- Closes an oil-filled gear room in a robot's wrist beam, carries one servo motor, and lets a second motor's shaft through.
- Datum: the beam's flat rear face, midway between the two shafts; (u, v) in mm.
- Motor at (0, 18): pilot 50 × 3, four M4 × 14 screws on a 70 circle through a 7 mm flange, O-ring just outside the pilot. Its 16.8 mm pinion reaches into the gear room.
- Second shaft at (0, −18): 9 across, with bearing 10 × 19 × 5 and lip seal 9 × 19 × 4.
- Beam: M4 threads at (−14, −42), (21, −40), (19, 18), (6, 36); 4 mm dowels, 5.5 proud, at (18, −20), (17, 33). An O-ring groove runs from u −39 to 25, v −38 to 43.
- Room: v ±48.5, u −41.5 to 32.
- Gear teeth start 13 mm into the gear room.
- 3,000 a year.

Both shafts must mesh with gears in the beam, so their two seats belong in one stiff piece, set by two dowels. I mill it from 12 mm 6061-T6 plate.

The thickness comes from the second shaft. From the front, a 19 mm bore 9.5 mm deep takes bearing and seal one behind the other. A 2.5 mm web with a 12 mm hole remains behind them.

On the motor's side a 50 mm recess, 3.5 mm deep, centres the pilot. A 20 mm hole in it passes the pinion. The motor's M4 threads are blind, so no oil creeps along them.

Two of the four plate screws fall inside the O-ring in the beam, where oil can reach their holes. They also lie inside the pilot recess, so the motor's own O-ring shuts that path. Their heads are sunk 8 mm deep and stay clear of the pilot. The plate must therefore be screwed down before the motor goes on.

The outline covers the groove and clears the room's side walls by 1 mm.

CAD program (build123d, mm):

```python
"""Motor plate. The brief's datum lies at x = -62, y = 158, z = 0 here: u is x + 62, v is z, and the motor's side looks along +Y."""

import math
from typing import NamedTuple
from build123d import *

LEAD_IN = 0.5
DOWEL_SLIP = 0.05  # on the hole of the piece that is set onto its dowels
GLAND = (1.6, 2.8)
CHANNEL_WIDTH = 3  # of a milled groove for an O-ring
POINT = 140
PITCH = {2.5: 0.45, 3: 0.5, 4: 0.7, 5: 0.8, 6: 1, 8: 1.25, 10: 1.5, 12: 1.75}
CLEAR = {2.5: 2.9, 3: 3.4, 4: 4.5, 5: 5.5, 6: 6.6, 8: 9, 10: 11, 12: 13.5, 16: 18}
SINK = {3: 6, 4: 7.5, 5: 9.5, 6: 11, 8: 14, 10: 17, 12: 19}


class Side(NamedTuple):
    """A flat face of a piece. Places on it are (y, z), (x, z) or (x, y); out is 1 if the plane's normal leaves the metal."""

    plane: Plane
    out: int = 1

    def at(self, u=0, v=0, up=0):
        return Plane(self.plane.from_local_coords((u, v, self.out * up)), self.plane.x_dir, self.plane.z_dir * self.out)

    def up(self, height):
        return Side(self.plane.offset(self.out * height), self.out)


def side(way, at=0):
    """The face that looks along "+X", "-Y" and so on, at that coordinate."""
    sign = 1 if way[0] == "+" else -1
    return {"X": Side(Plane.YZ.offset(at), sign), "Y": Side(Plane.XZ.offset(-at), -sign), "Z": Side(Plane.XY.offset(at), sign)}[way[1]]


def polar(radius, angle, centre=(0, 0)):
    return centre[0] + radius * math.cos(math.radians(angle)), centre[1] + radius * math.sin(math.radians(angle))


def circle_of(count, radius, start=0, centre=(0, 0)):
    return [polar(radius, start + 360 * k / count, centre) for k in range(count)]


def rectangle(u0, u1, v0, v1, radius=0):
    return [(u0, v0, radius), (u1, v0, radius), (u1, v1, radius), (u0, v1, radius)]


def both_v(half):
    """Corners on one side of the u axis, and their mirror images."""
    return [*half, *((c[0], -c[1], *c[2:]) for c in reversed(half))]


def outline(corners, inset=0):
    """A face with corners (u, v) or (u, v, radius), its edges moved inward by inset."""
    points = [Vector(c[0], c[1]) for c in corners]
    turn = math.copysign(1, sum(p.cross(q).Z for p, q in zip(points, points[1:] + points[:1])))
    arcs = []
    for k, corner in enumerate(corners):
        into, onto = (points[k] - points[k - 1]).normalized(), (points[(k + 1) % len(points)] - points[k]).normalized()
        inward = (Vector(-into.Y, into.X) + Vector(-onto.Y, onto.X)) * turn
        tip = points[k] + inward * (inset / (1 + into.dot(onto)))
        radius = max(corner[2] - inset * math.copysign(1, into.cross(onto).Z * turn), 1) if corner[2:] and corner[2] else 0
        half = math.acos(max(-1, min(1, into.dot(onto)))) / 2
        run = radius * math.tan(half)
        arcs.append((tip - into * run, tip + (onto - into).normalized() * radius * (1 / math.cos(half) - 1), tip + onto * run) if radius else (tip,))
    edges = []
    for arc, after in zip(arcs, arcs[1:] + arcs[:1]):
        if len(arc) == 3:
            edges.append(Edge.make_three_point_arc(*arc))
        if (after[0] - arc[-1]).length > 1e-6:
            edges.append(Edge.make_line(arc[-1], after[0]))
    return Face(Wire(edges))


def prism(face, corners, height):
    """The outline, raised square off a face."""
    return Solid.extrude(face.plane * outline(corners), face.at().z_dir * height)


def spun(profile, place=Plane.XY):
    """The solid of a profile of corners (radius, height) or (radius, height, round) about the Z of a plane."""
    return Solid.revolve(place * (Plane.XZ * outline(profile)), 360, Axis(place.origin, place.z_dir))


class Facing(NamedTuple):
    """A face milled flat; the cutter may run past the outline."""

    face: Side
    corners: list
    stock: float


class Pocket(NamedTuple):
    """A floor with walls; the cutter stays within the outline."""

    face: Side
    corners: list
    stock: float


class Wall(NamedTuple):
    """An upright face, milled with the rim of a side cutter."""

    face: Side
    corners: list
    stock: float


class Bore(NamedTuple):
    """Round and flat-bottomed. fit: a seat, with a lead-in. opening: the hole that is there before. stock: metal over the face."""

    face: Side
    at: list
    diameter: float
    depth: float
    fit: bool = False
    opening: float = 0
    stock: float = 0


class Drill(NamedTuple):
    """A drilled hole; it ends in the drill's point unless it goes through."""

    face: Side
    at: list
    diameter: float
    depth: float
    through: bool = True
    ream: bool = False
    angle: float = POINT


class Tap(NamedTuple):
    """A tapped hole; a blind one is drilled two pitches past the thread, a wide one with a flat drill."""

    face: Side
    at: list
    size: float
    depth: float
    through: bool = False
    fine: float = 0

    @property
    def pitch(self):
        return self.fine or PITCH[self.size]

    @property
    def core(self):
        return round(self.size - self.pitch + 1e-6, 1)

    @property
    def point(self):
        return tip(self.core) if self.core <= 25 else 0


class Groove(NamedTuple):
    """A wider part of a bore, from the face down by its width; a side cutter reaches it through the opening."""

    face: Side
    at: list
    diameter: float
    width: float
    opening: float


class Channel(NamedTuple):
    """The groove of an O-ring in a flat face, along an outline."""

    face: Side
    corners: list


def tip(diameter, angle=POINT):
    return diameter / 2 / math.tan(math.radians(angle / 2))


def removed(feature):
    """The solids that a feature takes away."""
    if isinstance(feature, (Facing, Pocket, Wall)):
        return [prism(*feature)]
    if isinstance(feature, Channel):
        strip = Face(outline(feature.corners, -CHANNEL_WIDTH / 2).outer_wire(), [outline(feature.corners, CHANNEL_WIDTH / 2).outer_wire()])
        return [Solid.extrude(feature.face.plane * strip, feature.face.at().z_dir * -GLAND[0])]
    if isinstance(feature, Groove):
        profile = rectangle(0, feature.diameter / 2, -feature.width, 0)
    elif isinstance(feature, Bore):
        r, mouth = feature.diameter / 2, LEAD_IN * (feature.fit and not feature.stock)
        profile = [(0, -feature.depth), (r, -feature.depth), *([(r, -mouth), (r + mouth, 0), (0, 0)] if mouth else [(r, feature.stock), (0, feature.stock)])]
    elif isinstance(feature, Drill):
        r = feature.diameter / 2
        profile = [(0, -feature.depth - tip(2 * r, feature.angle) * (not feature.through)), (r, -feature.depth), (r, 0), (0, 0)]
    else:
        r, core, drilled = feature.size / 2, feature.core / 2, feature.depth + 2 * feature.pitch
        floor = [(0, -feature.depth)] if feature.through else [(0, -drilled - feature.point), (core, -drilled), (core, -feature.depth)]
        profile = [*floor, (r, -feature.depth), (r, 0), (0, 0)]
    return [spun(profile, feature.face.at(*spot)) for spot in feature.at]


def machine(*features):
    """Cuts the features, in order, from the piece that is being built."""
    for feature in features:
        add(removed(feature), mode=Mode.SUBTRACT, clean=False)


def sunk(face, at, size, depth, thickness, stock=0):
    """Counterbore and clearance hole for cap screws, through a thickness under the face."""
    return Bore(face, at, SINK[size], depth, stock=stock), Drill(face.up(-depth), at, CLEAR[size], thickness - depth)


class Motor(NamedTuple):
    """An AC servo motor with brake and absolute encoder. Z is the shaft's way; the flange bears on Z = 0; the plugs lie toward -Y."""

    flange: float
    body: float  # across the flats
    corner: float  # across the cut corners
    plate: float
    pilot: float
    pilot_length: float
    circle: float
    screw: int
    shaft: float
    shaft_length: float
    frame_length: float
    length: float
    cap: float
    key: float

    @property
    def small(self):
        return self.flange < 90

    def holes(self, centre=(0, 0)):
        return circle_of(4, self.circle / 2, 45, centre)


WRIST_MOTOR = Motor(60, 56, 62, 7, 50, 3, 70, 4, 9, 25, 80, 104, 42, 3)
FOREARM_END = 158
J5_MOTOR_AT = (-62, 18)
J6_MOTOR_AT = (-62, -18)
MOTOR_PLATE = 12
PLATE_SCREWS, PLATE_DOWELS = [(-76, -42), (-41, -40), (-43, 18), (-56, 36)], [(-44, -20), (-45, 33)]
MOTOR_PLATE_BACK, SHAFT_BEARING, SHAFT_SEAL = FOREARM_END + MOTOR_PLATE, (10, 19, 5), (9, 19, 4)  # 61800
MOTOR_PLATE_OUTLINE = both_v([(-31.5, 47.5, 3), (-89, 47.5, 4), (-103, 34, 6)])
MOTOR_PLATE_BEHIND = [
    Bore(side("+Y", MOTOR_PLATE_BACK), [J5_MOTOR_AT], WRIST_MOTOR.pilot, WRIST_MOTOR.pilot_length + 0.5, True),
    Bore(side("+Y", MOTOR_PLATE_BACK - WRIST_MOTOR.pilot_length - 0.5), [J5_MOTOR_AT], 20, MOTOR_PLATE - WRIST_MOTOR.pilot_length - 0.5),
    Drill(side("+Y", MOTOR_PLATE_BACK), [J6_MOTOR_AT], 12, MOTOR_PLATE),
    *sunk(side("+Y", MOTOR_PLATE_BACK), PLATE_SCREWS, 4, 8, MOTOR_PLATE),
    Tap(side("+Y", MOTOR_PLATE_BACK), WRIST_MOTOR.holes(J5_MOTOR_AT), WRIST_MOTOR.screw, 8.2),
]
MOTOR_PLATE_AHEAD = [
    Bore(side("-Y", FOREARM_END), [J6_MOTOR_AT], SHAFT_BEARING[1], SHAFT_BEARING[2] + SHAFT_SEAL[2] + 0.5, True, 12),
    Drill(side("-Y", FOREARM_END), PLATE_DOWELS, 4 + DOWEL_SLIP, 6, False, True),
]


def up(height):
    return Pos(0, 0, height)


with BuildPart() as part:
    add(prism(side("+Y", FOREARM_END), MOTOR_PLATE_OUTLINE, MOTOR_PLATE))
    machine(*MOTOR_PLATE_BEHIND, *MOTOR_PLATE_AHEAD)

result = part.part
```
